- What it does: insulates one end of a wound stator tooth, guides the wire round it and, at the rear, holds two terminal pins. One design serves both ends.
- Datum: the stack's end face; x runs outward from the motor's axis along the tooth.
- Iron below: shoe 4.7 mm wide up to x = 11.6, tooth 2.9 mm wide up to 15.4, then yoke. Two 1 mm holes at x = 16.55, y = ±1.1.
- Slot liners stand 1.4 mm out of the stack beside the tooth.
- Pins: 0.6 mm, at radius 16.45 and ±7.5°, pressed in. The wire is wrapped and soldered on them below a circuit board that rests 3.5 mm above the iron.
- Room: a 21 mm rotor part inside, a 35 mm bore outside, the next tooth's cap 30° away.
- Heat: class F winding (155 °C), later potted.
- 720,000 a year.

Soldering beside the plastic and 155 °C in service point to PPS-GF40, which also fills thin walls well in the mould.

The wire turns over a saddle as wide as the tooth and 1.5 mm high, just above the liner's edge, with rounded corners. An inner flange 0.7 mm thick and 5.2 mm wide holds the coil off the rotor, and an outer one 6.8 mm wide holds it off the housing.

The outer flange is 2.5 mm high at the pins. Only its middle 2.4 mm rises to 3.5 mm, where the board rests. That leaves 1 mm of height for the wire wraps. The pin holes are 0.55 mm, for a press fit, and stop 0.8 mm above the iron. Two 0.95 mm pegs locate the cap.

The outer flange's back lies only 0.1 mm off the bore, so the gate can't go there. It sits at one end of that flange, where 0.7 mm is free to the middle of the gap between teeth.

The part in build123d (millimetres):

```python
"""End cap. One moulding for both ends of a tooth; the rear one is fitted with two pins."""

import math
from build123d import *

TEETH = 12
TOOTH_ANGLE = 360 / TEETH
TOOTH_W = 2.9
SHOE_BACK = 11.6  # the winding window, along the tooth from the axis
YOKE_FACE = 15.4
PEGS = [(16.55, y) for y in (-1.1, 1.1)]
PEG = (0.95, 1.5)
CAP_H = 3.5
CAP_INNER = 10.9
CAP_OUTER = 17.4
CAP_WIDTHS = (5.2, 6.8)  # inner and outer flange; the outer is gated at one end, where a vestige of 0.5 clears the next tooth as it slides in
CAP_REST = 2.4  # width of the outer flange's middle, on which the board lies
SADDLE_H = 1.5
SADDLE_R = 0.3
PIN = (0.6, 3.8)  # terminal pins: across, long
PIN_PRESS = 0.05
PIN_FLOOR = 0.8  # plastic between a pin and the iron
PIN_STEP = 2.5  # the wire is wrapped round the pin between this step and the board
PIN_CIRCLE = 16.45
PIN_ANGLE = TOOTH_ANGLE / 4
UP = (Align.CENTER, Align.CENTER, Align.MIN)
DOWN = (Align.CENTER, Align.CENTER, Align.MAX)


def polar(radius, angle, z=0):
    return (radius * math.cos(math.radians(angle)), radius * math.sin(math.radians(angle)), z)


PINS = [polar(PIN_CIRCLE, side * PIN_ANGLE) for side in (-1, 1)]

with BuildPart() as cap:
    with BuildSketch(Plane.YZ.offset(SHOE_BACK)) as saddle:  # the wire turns over it
        Rectangle(TOOTH_W, SADDLE_H, align=(Align.CENTER, Align.MIN))
        fillet(saddle.vertices().group_by(Axis.Y)[-1], SADDLE_R)
    extrude(amount=YOKE_FACE - SHOE_BACK)
    for inner, outer, height in ((CAP_WIDTHS[0], CAP_WIDTHS[1], PIN_STEP), (CAP_WIDTHS[0], CAP_REST, CAP_H)):
        with BuildSketch():
            with Locations((CAP_INNER, 0)):
                Rectangle(SHOE_BACK - CAP_INNER, inner, align=(Align.MIN, Align.CENTER))
            with Locations((YOKE_FACE, 0)):
                Rectangle(CAP_OUTER, outer, align=(Align.MIN, Align.CENTER))
            Circle(CAP_OUTER, mode=Mode.INTERSECT)
        extrude(amount=height)
    with Locations(*PEGS):
        Cylinder(PEG[0] / 2, PEG[1], align=DOWN)
    with Locations(*[(x, y, PIN_FLOOR) for x, y, _ in PINS]):
        Cylinder((PIN[0] - PIN_PRESS) / 2, CAP_H, align=UP, mode=Mode.SUBTRACT)

result = cap.part
```
